The left flank of a small aircraft's cabin needs an outer panel that frames the rear window and closes the battery bay, and that a technician can take off. X runs aft and Z up from the ground, in mm. It lies on the curved cabin skin behind a door that ends at X 4,230, and may reach X 6,750 and Z 700 to 1,920. The window's clear view is X 4,370–5,380, Z 1,160–1,740; the bay opening is X 5,496–6,204, Z 1,020–1,700. The window's pane is glued to the panel's back with a lap of 20 mm, and stands in an opening in the skin that is 28 mm larger than the view all round. The skin holds M5 nuts near X/Z 4,290/770, 4,290/1,300, 4,290/1,830, 4,820/1,870, 5,400/1,850, 5,880/1,810, 6,310/1,750, 6,640/1,460, 6,310/1,095, 5,800/920, 5,400/830 and 4,820/770. Expect rain and 1.9 kPa of suction at 200 km/h. We need 30 a year.

One panel does both jobs, so twelve screws open the whole bay and the window comes away with it. It is bakelite, cured between matched mould halves that part sideways; the flank has no undercut in that direction.

The wall is 2.5 mm and follows the cabin skin with a 0.04 mm gap. The front edge stops at X 4,235, which leaves 5 mm to the door. The window opening has 70 mm corners, so no sharp corner starts a crack in a brittle material.

The screw holes are 6 mm for M5, which takes up small errors between two moulded pieces. Suction on about 2.4 m² is 4.5 kN, or some 375 N a screw if shared evenly. The screws stand up to about 0.6 m apart, so lifting of the edge between them has to be tested.

The panel beds on a 20 mm band of low-adhesion access-panel sealant, laid on the skin round both openings, with some under each screw head. On a dry skin, rain would creep through the 0.04 mm gap and reach the battery bay. The panel laps the skin by over 30 mm even at the bay's lower aft corner, so the band fits all round. It is renewed, and left to cure, whenever the panel comes off. The test of the edge must also show that this band stays closed.

The part in CadQuery (millimetres):

```python
"""Side panel left."""

import math
import cadquery as cq

CABIN_SKIN = 2.5
EDGE_BOND = 0.04
CABIN = [
    (2335, 2, 948, 952, 950, 2, 2), (2340, 45, 912, 990, 951, 2, 2), (2365, 112, 858, 1052, 953, 2, 2), (2460, 232, 750, 1190, 962, 2, 2.1),
    (2670, 392, 620, 1395, 985, 2.05, 2.3), (3000, 548, 512, 1630, 1020, 2.15, 2.6), (3500, 680, 440, 1885, 1080, 2.2, 2.9),
    (4200, 760, 420, 2080, 1150, 2.25, 3.1), (5000, 770, 430, 2160, 1220, 2.3, 3.1), (5700, 725, 480, 2130, 1280, 2.4, 2.9),
    (6400, 610, 630, 2020, 1370, 2.35, 2.5), (7100, 440, 905, 1905, 1480, 2.15, 2.2), (7700, 280, 1205, 1815, 1560, 2, 2),
    (8250, 134, 1466, 1734, 1600, 2, 2)]
GORES = 80  # round one section
SIDE_OUTLINE = [(2845, 1010), (2930, 1200), (3120, 1365), (3450, 1555), (3850, 1760), (4250, 1865), (4750, 1910), (5600, 1870), (6150, 1820),
                (6520, 1725), (6700, 1460), (6470, 1140), (6000, 920), (5400, 785), (4600, 722), (3800, 705), (3400, 725), (3040, 810)]
DOOR_END = 4230
DOOR_GAP = 5
WINDOW_R = 70
SIDE_WINDOW = (4370, 5380, 1160, 1740)  # x from, x to, z from, z to
COVER_LAP, COVER_HOLE = 24, 6
PANEL_SCREWS = [(4290, 770), (4290, 1300), (4290, 1830), (4820, 1870), (5400, 1850), (5880, 1810), (6310, 1750), (6640, 1460), (6310, 1095), (5800, 920),
                (5400, 830), (4820, 770)]
FLANK = (4200, 7100)  # the stations the panel lies between


def eased(rows, step, turn):
    """More rows, at most `step` and `turn` degrees apart, on curves through the given ones that never overshoot them."""
    gaps = [math.hypot(b[0] - a[0], b[1] - a[1]) for a, b in zip(rows, rows[1:])]
    rates = [[(v - u) / h for u, v in zip(a, b)] for a, b, h in zip(rows, rows[1:], gaps)]
    inner = [[3 * (g + h) / ((2 * h + g) / p + (h + 2 * g) / q) if p * q > 0 else 0 for p, q in zip(a, b)]
             for a, b, g, h in zip(rates, rates[1:], gaps, gaps[1:])]
    slopes, out = [rates[0], *inner, rates[-1]], []
    for k, h in enumerate(gaps):
        bend = max([sum(abs(math.atan2(end[i], end[0]) - math.atan2(rates[k][i], rates[k][0])) for end in slopes[k:k + 2])
                    for i in range(len(rows[k]))][1:4])
        count = math.ceil(max(h / step, math.degrees(bend) / turn))
        for t in (i / count for i in range(count)):
            out.append([(1 + 2 * t) * (1 - t) ** 2 * a + t * (1 - t) ** 2 * h * p + t * t * (3 - 2 * t) * b + t * t * (t - 1) * h * q
                        for a, b, p, q in zip(rows[k], rows[k + 1], slopes[k], slopes[k + 1])])
    return [*out, list(rows[-1])]


CABIN_ROWS = eased(CABIN, 250, 4)


def flank(offset):
    """The cabin's right side, `offset` further out: sections from keel to crown. Each gore touches the superellipses of its rows."""
    angles = [(j + 0.5) * math.tau / GORES for j in range(GORES // 4 - 1, 3 * GORES // 4 + 1)]
    normals = [(-math.cos(a), -math.sin(a)) for a in angles]

    def reach(x, half, keel, crown, mid, above, below):
        distances = []
        for c, s in normals:
            high, q = (crown - mid, above / (above - 1)) if s > 0 else (mid - keel, below / (below - 1))
            distances.append(mid * s + (abs(half * c) ** q + abs(high * s) ** q) ** (1 / q))
        return distances

    rings = []
    for before, row, after in zip(CABIN_ROWS, CABIN_ROWS[1:], CABIN_ROWS[2:]):
        if not FLANK[0] <= row[0] <= FLANK[1]:
            continue
        slopes = [(b - a) / (after[0] - before[0]) for a, b in zip(reach(*before), reach(*after))]
        sides = [(h + offset * math.hypot(1, m), *normal) for h, m, normal in zip(reach(*row), slopes, normals)]
        rings.append([cq.Vector(row[0], (g * t - h * s) / (c * t - d * s), (h * c - g * d) / (c * t - d * s))
                      for (g, c, s), (h, d, t) in zip(sides, sides[1:])])
    return rings


def panels(net):
    """The flat faces between the sections of a net."""
    return [
        cq.Face.makeFromWires(cq.Wire.makePolygon([fore[k], fore[k + 1], aft[k + 1], aft[k]], close=True))
        for fore, aft in zip(net, net[1:])
        for k in range(len(fore) - 1)
    ]


def rim_of(net):
    return net[0] + [ring[-1] for ring in net[1:-1]] + net[-1][::-1] + [ring[0] for ring in net[-2::-1]]


def walled(face, back):
    """The solid between two nets."""
    faces = panels(face) + panels(back) + panels([rim_of(face), rim_of(back)])
    return cq.Solid.makeSolid(cq.Shell.makeShell(faces))


def screw_seat(net, x, z):
    """The point and normal of a skin's face at (x, z), moved clear of the gore's edges."""
    fore, aft = next((a, b) for a, b in zip(net, net[1:]) if a[0].x <= x <= b[0].x)
    t = (x - fore[0].x) / (aft[0].x - fore[0].x)
    line = [a.z + (b.z - a.z) * t for a, b in zip(fore, aft)]
    k = next(k for k in range(len(line) - 1) if line[k] <= z <= line[k + 1])
    low, high = line[k], line[k + 1]
    margin = min(COVER_LAP / 3, (high - low) / 2)
    z = min(max(z, low + margin), high - margin)
    corner = fore[k]
    normal = (fore[k + 1] - corner).cross(aft[k] - corner).normalized()
    y = corner.y - ((x - corner.x) * normal.x + (z - corner.z) * normal.z) / normal.y
    return cq.Vector(x, y, z), normal


# The edge of door and side panel together
curve = cq.Edge.makeSpline([cq.Vector(x, z, 0) for x, z in SIDE_OUTLINE], periodic=True)
points = [(p.x, p.y) for p in curve.positions([k / 80 for k in range(80)])]
outline = cq.Workplane("XZ", origin=(0, 200, 0)).moveTo(*points[0])
for middle, end in zip(points[1::2], points[2::2] + points[:1]):
    outline = outline.threePointArc(middle, end)
outline = outline.close().extrude(-800)

# The panel begins behind the door
behind_door = cq.Workplane(origin=(DOOR_END + DOOR_GAP, 0, 0)).box(3000, 1200, 3000, centered=False)
outline = outline.intersect(behind_door, clean=False)

x0, x1, z0, z1 = SIDE_WINDOW
window = (
    cq.Workplane("XZ", origin=((x0 + x1) / 2, 200, (z0 + z1) / 2))
    .rect(x1 - x0, z1 - z0)
    .extrude(-800)
    .edges("|Y")
    .fillet(WINDOW_R)
)

# Bedded on a 20 mm band of low-adhesion sealant round both of the skin's openings, with some under each screw head
inner = CABIN_SKIN + EDGE_BOND
outer = inner + CABIN_SKIN

cabin_side = flank(0)
holes = []
for x, z in PANEL_SCREWS:
    seat, normal = screw_seat(cabin_side, x, z)
    holes.append(cq.Solid.makeCylinder(COVER_HOLE / 2, CABIN_SKIN + 3, seat + normal * (outer + 1), normal * -1))

# Frames the rear window and closes the battery bay.
side_panel_right = (
    cq.Workplane(obj=walled(flank(outer), flank(inner)))
    .intersect(outline, clean=False)
    .cut(window, clean=False)
    .cut(cq.Compound.makeCompound(holes), clean=False)
)

result = side_panel_right.mirror("XZ")
```
